Design the link behind a robot's lower arm that holds the elbow's levelling plate in its attitude.

- Two 30 mm pins, 1,260 mm apart, stand on lugs to the left, whose faces are 33 mm from the link's middle plane.
- Per end, measured from the lug's face: a 52 × 7 mm seal from 6 mm, two taper roller bearings of 55 mm with cups at 18 to 31 and 37 to 50 mm, and a cap at 62 mm with 60 mm spigot and four M6 on 74.
- With the arm far forward, the line between the pins passes 184 mm from the centre of the shoulder hub, 332 mm from the lower pin. The hub's radius is 184 mm and it lies in the link's plane.
- With the arm far back, the line passes 167 mm from the elbow's centre, 341 mm from the upper pin; radius there 135 mm. The lower arm's stop for the elbow, also in the link's plane, then reaches 2 mm past the line, 493 mm from the upper pin.
- Both hubs lie on the same side.
- Pull: 2.1 kN.
- Yearly need: 300.

A straight bar would run into the shoulder hub, since the pin line only touches the hub's edge and half the bar's depth comes on top. The link is therefore bowed away from both hubs, by 135 mm at its middle. The bar then passes the shoulder hub with about 65 mm to spare, and the elbow's stop with over 90 mm.

The bow turns a plain pull into bending: 2.1 kN × 135 mm = 284 N m. The bar is therefore 66 mm deep in the plane of the bow and 44 mm thick, with flutes that leave 12 mm flanges and a 14 mm web. Bending and pull together give about 12 MPa, low for A356-T6.

Sand casting makes the curve at no extra cost and cores the eyes. Both are bored from the right, where their caps go. The flutes leave the middle solid, and one of three through-holes for the machining fixture lies there.

The part in CadQuery (millimetres):

```python
"""Rear link.

The origin is on the lower pin's axis, in the link's middle plane. x runs to the upper pin, y away from the hubs,
and z to the right, where the caps go; the lugs' faces are at z = -33.
"""

import math
import cadquery as cq

LOWER_ARM = 1260
DRAFT, STOCK = 1.5, 3  # of sand castings
N7 = 0.03
BEARING, SEAL = (30, 55, 17, 13), (38, 52, 7)
MOUTH, CIRCLE, SCREWS = 60, 74, 4
PIVOT_GAP = 4
SEAL_LIP = 2
CUP_SPACER = 6
CAP_SPIGOT = 12
EYE = 96
REAR_BOW = 135

# Heights along a pivot, from the face that its pin stands on
seal = PIVOT_GAP + SEAL_LIP
spacer = seal + SEAL[2] + 1 + BEARING[2]
cups = (spacer - BEARING[3], spacer + CUP_SPACER + BEARING[3])
face = cups[1] + CAP_SPIGOT

EYE_HALF = (face - PIVOT_GAP) / 2
PIN_FACE = EYE_HALF + PIVOT_GAP  # from a link's middle plane to the face of its lug
deep, half = 66, 22  # deep, half thick

# The bar's bow
radius = ((LOWER_ARM / 2) ** 2 + REAR_BOW**2) / (2 * REAR_BOW)
spread = math.asin(LOWER_ARM / 2 / radius)


def across(t):
    """A workplane across the bar at a fraction of its length; its x runs out from the bow's centre, its y along z."""
    a = spread * (2 * t - 1)
    sin, cos = math.sin(a), math.cos(a)
    origin = (LOWER_ARM / 2 + radius * sin, REAR_BOW - radius + radius * cos, 0)
    return cq.Workplane(cq.Plane(origin, (cos * 0 + sin, cos, 0), (cos, -sin, 0)))


def bowed(profile, start, end):
    """A section carried along the bow, between two fractions of the bar's length."""
    angle = math.degrees(2 * spread * (end - start))
    return across(start).polyline(profile).close().revolve(angle, (-radius, 0, 0), (-radius, -1, 0))


def spin(profile):
    """Revolves (radius, height) points about z."""
    return cq.Workplane("XZ").polyline(profile).close().revolve(360, (0, 0, 0), (0, 1, 0))


# The bar, widest at the parting
lean = math.tan(math.radians(DRAFT))
wide = deep / 2
narrow = wide - lean * half
link = (
    bowed([(-narrow, -half), (narrow, -half), (wide, 0), (narrow, half), (-narrow, half), (-wide, 0)], 0, 1)
    .faces(">Z or <Z").edges("%CIRCLE").fillet(5)
)

# Flutes on both sides, with round ends
mouth, bottom = half + 1, 7
wide = (deep - 24) / 2
narrow = wide - math.tan(math.radians(8)) * (mouth - bottom)
round_end = [(0, bottom), (narrow, bottom), (wide, mouth), (0, mouth)]
for start, end in [(0.08, 0.46), (0.54, 0.92)]:
    flute = (
        bowed([(-narrow, bottom), (narrow, bottom), (wide, mouth), (-wide, mouth)], start, end)
        .union(across(start).polyline(round_end).close().revolve(180, (0, 0, 0), (0, 1, 0)))
        .union(across(end).polyline(round_end).close().revolve(180, (0, 0, 0), (0, -1, 0)))
        .faces("<Z").edges().fillet(3)
    )
    link = link.cut(flute).cut(flute.mirror("XY"))

# Cast eyes, each blended into the bar
top = EYE_HALF + STOCK
barrel = spin([(0, -top), (EYE / 2 - lean * top, -top), (EYE / 2, 0), (EYE / 2 - lean * top, top), (0, top)])
for x, inner, turn in [(0, 0, 180), (LOWER_ARM, LOWER_ARM - 60, 0)]:
    link = link.union(barrel.rotate((0, 0, 0), (0, 0, 1), turn).translate((x, 0, 0)))
    seam = cq.selectors.BoxSelector((inner, -60, -28), (inner + 60, 60, 28), boundingbox=True)
    link = link.edges(seam).fillet(8)

# Seats of a bearing eye; a lead-in marks a fit
outside = EYE / 2 + 4
mouth, cup, ring = MOUTH / 2, (BEARING[1] - N7) / 2, SEAL[1] / 2
step = EYE_HALF - CAP_SPIGOT - 0.5
cup_end = cups[0] - PIN_FACE
seal_end = seal - PIN_FACE
seats = spin([
    (0, top + 0.2), (outside, top + 0.2), (outside, EYE_HALF),
    (mouth + 1, EYE_HALF), (mouth, EYE_HALF - 1), (mouth, step),
    (cup + 0.5, step), (cup, step - 0.5), (cup, cup_end),
    (ring + 0.3, cup_end), (ring, cup_end - 0.3), (ring, seal_end),
    (ring - 3, seal_end), (ring - 3, -EYE_HALF),
    (outside, -EYE_HALF), (outside, -top - 0.2), (0, -top - 0.2),
])

# Cap screws, M6
tapped = spin([(0, 0.5), (3, 0.5), (3, -14), (2.5, -14), (2.5, -16), (0, -17.5)]).val()
screws = (
    cq.Workplane("XY", origin=(0, 0, EYE_HALF))
    .polarArray(CIRCLE / 2, 180 / SCREWS, 360, SCREWS)
    .eachpoint(lambda loc: tapped.moved(loc), True)
)

for x in (0, LOWER_ARM):
    link = link.cut(seats.translate((x, 0, 0))).cut(screws.translate((x, 0, 0)))

# for the fixture
link = link.cut(
    cq.Workplane("XY")
    .pushPoints([(130, 52), (LOWER_ARM / 2, REAR_BOW), (LOWER_ARM - 130, 52)])
    .circle(9 / 2)
    .extrude(half + 1, both=True)
)

result = link
```
